- Joins the plastic front of a hot-swap carrier to the drive's right side, and carries a plastic rail.
- Datum: x right from the drive's centre line, y rearwards from the carrier's front, z up from its bottom.
- Drive: side face at x 34.93, front at y 17.2. M3 holes at y 26.8 and 103.4, z 3.25, accept 3 mm of screw; the screws are 3.5 mm long with 4.5 mm heads.
- Rail: inner face at x 35.43, y 15.6 to 116, with 1.6 mm studs at y 21.5, 55, 89 and 110, z 3.5. Their formed heads must not touch the drive. Notches at y 26.8 and 103.4, 5.5 and 7 mm wide, let the screw heads through to the inner face.
- Front: rear face at y 15.5, covered by 0.08 mm foil to y 15.58. Pegs of 1.8 mm at x 11, z 5.4 and 9.6, and at x 32.5, z 3.4 and 11.6, get heads 0.75 mm high.
- A button slides in front of this thin foil at x 12 to 31.5, and the foil needs backing. Air slots in it, 4.8 × 0.6 mm, are centred on x 25.9, z 4.1, 5.2, 9.8 and 10.9.
- Load: 30 N push on the front.
- 300,000 a year.

The screw settles the thickness: 3.5 mm of screw less 3 mm of permitted entry leaves 0.5 mm of strip. Stamped 304, quarter hard, does the whole job in one bent piece.

The long web lies between drive and rail, and the screws clamp it directly. Holes of 3.3 mm pass the M3 screws. The stud holes are countersunk to 3 mm, so the formed heads sink below the surface.

At the front the strip turns inwards with a 0.5 mm inside radius and runs to x 8.6. This flange takes all four pegs and bridges the button's track, so the foil cannot bulge. Two 2.5 mm holes keep the middle of the air slots open. The peg heads end 0.37 mm before the drive.

If the whole 30 N reached the pegs nearest the bend, 2.7 mm away, the 12.6 mm high section would see 30 × 2.7 × 6 / (12.6 × 0.5²) = 154 MPa. Quarter-hard strip yields at 515 MPa.

CAD program (CadQuery, mm):

```python
"""Right liner. Its flange bridges the button's track, and backs the thin foil there.

x = 0 is on the rail's inner face, 35.43 to the right of the drive's centre line.
"""

import cadquery as cq

DRIVE_W = 69.85
DRIVE_L = 100.2
DRIVE_FRONT = 17.2
DRIVE_Z = 0.25
DRIVE_Y, REAR = DRIVE_FRONT + DRIVE_L / 2, DRIVE_L / 2
MOUNT_Y = (REAR - 90.6, REAR - 14)
MOUNT_Z = 3
HEIGHT = 15
BACK = 15.5
MID = HEIGHT / 2
PEG_D = 1.8
PEG_PLAY = 0.25
PEGS = [(x, side * z) for x, z in ((-26.5, 4.4), (11, 2.1), (32.5, 4.1)) for side in (-1, 1)]
SHIELD_T = 0.08
VENT_X = 25.9
VENT_Z = (2.3, 3.4)
LINER_T, LINER_R, LINER_Z, LINER_END, MOUNT_HOLE = 0.5, 0.5, (0.9, 12.4), 114, 3.3
RAIL_X = DRIVE_W / 2 + LINER_T
RAIL_Y = (BACK + SHIELD_T, 116)
ROOT_Y = (23, 28)
ROOT_Z = (0.6, 13.5)
SCREW_Y = [DRIVE_Y + y for y in MOUNT_Y]
SCREW_Z = DRIVE_Z + MOUNT_Z
STUD_Z = 3.5
STUDS = [(y, STUD_Z) for y in (21.5, 55, 89, 110)]  # heat stakes, sunk in the liner
STUD_HOLE = 1.75
STUD_SINK = 3
STUD_CONE = 120
LINER_HOLES = [(x, z, PEG_D + PEG_PLAY) for x, z in PEGS if x > 0] + [(VENT_X, side * sum(VENT_Z) / 2, 2.5) for side in (-1, 1)]


def ahead(y):
    """An upright plane that faces the front."""
    return cq.Workplane("XZ", origin=(0, y, 0))


def pierce_liner(body):
    """Holes for the drive's screws, and countersinks for the rail's stakes."""
    inside = cq.Workplane("ZY", origin=(-LINER_T, 0, 0))
    return (
        body.copyWorkplane(inside)
        .pushPoints([(SCREW_Z, y) for y in SCREW_Y])
        .hole(MOUNT_HOLE, LINER_T)
        .copyWorkplane(inside)
        .pushPoints([(z, y) for y, z in STUDS])
        .cskHole(STUD_HOLE, STUD_SINK, STUD_CONE, LINER_T)
    )


liner = (
    cq.Workplane("XY", origin=(0, 0, LINER_Z[0]))
    .polyline([
        (8.6 - RAIL_X, RAIL_Y[0]),
        (0, RAIL_Y[0]),
        (0, LINER_END),
        (-LINER_T, LINER_END),
        (-LINER_T, RAIL_Y[0] + LINER_T),
        (8.6 - RAIL_X, RAIL_Y[0] + LINER_T),
    ])
    .close()
    .extrude(ROOT_Z[1] - LINER_Z[0])
)
liner = liner.edges("|Z and >X and <Y").fillet(LINER_R + LINER_T)
liner = (
    liner.edges("|Z")
    .edges(cq.selectors.NearestToPointSelector((-LINER_T, RAIL_Y[0] + LINER_T, (LINER_Z[0] + ROOT_Z[1]) / 2)))
    .fillet(LINER_R)
)
liner = liner.cut(
    cq.Workplane("YZ")
    .polyline([(ROOT_Y[0] - 4, ROOT_Z[1]), (ROOT_Y[0], LINER_Z[1]), (LINER_END, LINER_Z[1]), (LINER_END, ROOT_Z[1])])
    .close()
    .extrude(-LINER_T)
)
liner = pierce_liner(liner)
for x, z, diameter in LINER_HOLES:
    liner = liner.copyWorkplane(ahead(RAIL_Y[0])).pushPoints([(x - RAIL_X, MID + z)]).hole(diameter, LINER_T)

result = liner
```
